The rear of a pneumatic gripper's body is a neck, 58 x 38 mm and 40 mm long, with 1 mm corner radii, and this part closes its four sides over a moving stop block while the end stays open. Measured from the neck's rear end, vee grooves with 45° flanks cross both wide faces at 5 and 34.8 mm; they are 1 mm deep from the floor of a lane that is 40 mm wide and 0.5 mm deep. The neck is cut away round the stop block, so that on one side the groove at 5 mm ends 4.5 mm past the middle of the face. The part must pull off by hand for setting the stops, go on any way round, and never stand beyond the 60 x 40 mm body ahead of it, even while it unlatches, because either wide face may lie against a machine; 600 are needed a year.

A strip of 0.76 mm 5052-H32, cut by laser and then folded into a sleeve, needs no blanking die and is springy enough to latch itself. It is 39.8 mm long, with a 0.6 mm seam in the middle of one wide face.

On the neck, the two flaps beside the seam lean in by 1.3°, which puts their edges 0.73 mm below the 40 mm outline, in the lane. They are folded 1.5° further than drawn, to 2.8°, so that they press their dimples home. Each flap has one dimple, 0.7 mm high with 45° ramps, which drops into a vee groove. The ramps let a hand pull the sleeve off.

To unlatch, a dimple must rise about 0.6 mm. The seam edge then rises about 0.70 mm, which leaves only 0.03 mm to the outline and is still to be tested. The flaps pull the sleeve toward the seam's face until its far wall lies on the neck, and it is drawn so. At 60 x 40 mm outside, it would have 0.24 mm of play on each side of the neck, and its folds on the seam's face would stand about 0.2 mm beyond the body, which the brief forbids. So it measures 59.7 x 39.7 mm: the play is 0.09 mm a side, and those folds stay about 0.1 mm inside the outline. The dimples sit 5 mm from one end, where they meet a groove whichever end leads. In the groove at 5 mm, one of them bears over only 1.9 of its 4 mm.

CAD program (CadQuery, mm):

```python
"""Cover. A sleeve folded from one strip; a dimple on each side of its seam snaps into the neck."""

import math
import cadquery as cq

NECK_L, NECK_H = 40, 38
COVER_W, COVER_H = 59.7, 39.7  # outside; at the body's own 60 x 40, its play would let it stand beyond the body
COVER_T = 0.76
COVER_R, COVER_GAP = 0.8, 0.2
COVER_L = NECK_L - COVER_GAP
SEAM = 0.6  # on the underside
DIMPLE_L, DIMPLE_W, DIMPLE_H, DIMPLE_R = 4, 0.8, 0.7, 0.3  # one on each side of the seam
DIMPLE_X, DIMPLE_Y = 5, 4.6  # from the cover's end and from the seam
FLAP_IN = 1.3  # degrees that the flaps lean in on the neck; they are folded 1.5 further
FRONT = (1, 0, 0)

lean = math.tan(math.radians(FLAP_IN))
top_z = NECK_H / 2 + COVER_T  # the flaps pull the wall opposite the seam onto the neck
seam_z = top_z - COVER_H + COVER_W / 2 * lean


def prism(inset):
    y, top, ridge = COVER_W / 2 - inset, top_z - inset, seam_z + inset
    points = [(0, ridge), (y, ridge - y * lean), (y, top), (-y, top), (-y, ridge - y * lean), (0, ridge)]
    outline = cq.Sketch().polygon(points).vertices("<X or >X").fillet(COVER_R + COVER_T - inset)
    return cq.Workplane("YZ").placeSketch(outline).extrude(COVER_L)


def dimple(z, side):
    flap = cq.Plane(origin=(0, 0, z), xDir=FRONT, normal=(0, side * lean, 1))
    base, tip = (
        cq.Sketch().rect(DIMPLE_W + 2 * flare, DIMPLE_L + 2 * flare).vertices().fillet(DIMPLE_R + flare)
        for flare in (DIMPLE_H, 0)
    )
    return (
        cq.Workplane(flap)
        .center(DIMPLE_X, side * DIMPLE_Y)
        .placeSketch(base, tip.moved(cq.Location((0, 0, DIMPLE_H))))
        .loft(ruled=True, combine=False)
    )


seam = cq.Workplane("YZ").center(0, -COVER_H / 2).rect(SEAM, COVER_H).extrude(COVER_L)
cover = prism(0).cut(prism(COVER_T)).cut(seam)
for side in (-1, 1):
    cover = cover.union(dimple(seam_z + COVER_T, side)).cut(dimple(seam_z, side))

result = cover
```
